This is the carriage end of the push link in a vacuum gate valve. The link's length sets how hard the gate's seal is squeezed, so the fitter must be able to change it by about a millimetre and lock it.

At the carriage it turns on an upright bronze journal, 7 mm in diameter, with 6.2 mm between the floor below and the head above. A pocket wall stands 9 mm from the journal's axis, and the link swings through 84°. At the other end is a 304 rod, 13 mm thick, with an M6 thread 10 mm deep that opens into a slot, so no gas is trapped behind the tip. Its face is nominally 22.1 mm from the journal's axis, and a thin M6 nut, 3.2 mm high, goes against it.

Locking the gate puts about 460 N of thrust through the link. High vacuum, 150 °C bakes, no ordinary grease. 300 pieces.

An eye with its own M6 shank gives both joint and adjustment in one piece. I turn it from 304, which runs well on the bronze journal, then mill two flats.

The flats leave it 6 mm thick, 0.2 mm less than the space on the journal. The shank is 6 mm across too, so the flats just touch it and the thread stays whole. The bore is reamed to 7.03 mm.

The head is 13 mm wide with 2.5 mm chamfers. Its corners then swing at 7.6 mm radius, inside the 9 mm to the pocket wall. About 3 mm of metal stands each side of the bore at mid-thickness, and 2.3 mm at the flats, as the turned sides are round.

The tip lies 31 mm from the eye's centre, so at nominal length 8.9 mm of thread is engaged, about 1.5 diameters, with room left for the nut. In the M6 thread, 460 N over its 20 mm² stress area is 23 MPa.

The rod and the nut are stainless too, and such threads can seize when turned dry, which would cost the fitter the adjustment. So the shank gets a thin coat of PFPE vacuum grease, fit for the 150 °C bakes, before the nut and rod go on.

CAD program (build123d, mm):

```python
"""Link eye, drawn with its shank up z. The origin is the eye's centre, and the journal's axis lies along y."""

from build123d import *

REAM = 0.03
JOURNAL_D = 7
LEVER_T = 6
ROD_D = 13
EYE_EDGE = 2.5
EYE_L = 31
ROD_THREAD = 6  # M6, fitted with PFPE vacuum grease


def outline(corners):
    """A flat face through (x, y) or (x, y, radius) corners."""
    with BuildSketch(mode=Mode.PRIVATE) as sketch:
        Polygon(*[c[:2] for c in corners], align=None)
        for x, y, radius in (c for c in corners if len(c) == 3):
            fillet(sketch.vertices().sort_by_distance((x, y, 0))[0], radius)
    return sketch.sketch


def turned(corners):
    """A solid of revolution about z through (radius, z) or (radius, z, blend) corners."""
    section = outline(corners)
    with BuildPart(mode=Mode.PRIVATE) as body:
        with BuildSketch(Plane.XZ):
            add(section)
        revolve(axis=Axis.Z)
    return body.part


EYE = [(0, EYE_L), (ROD_THREAD / 2 - 0.7, EYE_L), (ROD_THREAD / 2, EYE_L - 0.7), (ROD_THREAD / 2, ROD_D / 2), (ROD_D / 2 - EYE_EDGE, ROD_D / 2),
       (ROD_D / 2, ROD_D / 2 - EYE_EDGE), (ROD_D / 2, EYE_EDGE - ROD_D / 2), (ROD_D / 2 - EYE_EDGE, -ROD_D / 2), (0, -ROD_D / 2)]

with BuildPart() as eye:
    add(turned(EYE))
    Box(ROD_D, LEVER_T, 2 * EYE_L, mode=Mode.INTERSECT)
    with Locations(Rot(90, 0, 0)):
        Hole((JOURNAL_D + REAM) / 2)

result = eye.part
```
